Inside a vacuum vessel, a copper foil strap cools a ceramic board that carries detector chips. This part clamps the foil to the board.

Datum: board centre and the face that takes the foil.

- Board: 94 mm square, 6 mm thick, with two 3.4 mm holes 14 mm apart, on a line 41 mm from the centre and parallel to the edge. M3 × 12 screws come through from the chip side.
- Foil: 24 mm wide, 0.3 mm thick. It lies flat from 33.8 mm out to the board's edge at 47 mm; inside that it bends away from the board, on the clamp's side.
- Up to 6 W must cross the joint.
- −100 °C in high vacuum: no coatings, no trapped dirt, no thread locking.
- One needed.

Heat crosses best where the foil is pressed flat over its whole width, so I use a stiff bar and not two washers. It is laser-cut from 4.76 mm copper. Copper shrinks with the foil and needs no coating in vacuum.

The bar is 26 mm long, 1 mm more than the foil at each end, and 12 mm wide. It runs from 35 mm to the board's edge at 47 mm, so it stays 1.2 mm clear of the foil's bend and can't crease it. That clamps 12 × 24 = 288 mm² of foil, less the two holes.

The M3 threads are in the bar itself, so no loose nuts have to be held inside the vessel. The screws pass 6 mm of board and 0.3 mm of foil, fill the bar's whole 4.76 mm of thread and stand out 0.9 mm. The holes go right through and trap no air.

The part in CadQuery (millimetres):

```python
"""Strap bar. x and y run from the board's centre; z = 0 is the bar's free face, and its other face lies on the foil."""

import cadquery as cq

STRAP_SCREWS = [(41, -7), (41, 7)]
STRAP_BAR_T = 4.76

result = (
    cq.Workplane("XY")
    .center(41, 0)
    .rect(12, 26)
    .extrude(STRAP_BAR_T)
    .edges("|Z")
    .fillet(1)
    .cut(cq.Workplane("XY").pushPoints(STRAP_SCREWS).circle(3 / 2).extrude(STRAP_BAR_T))
)
```
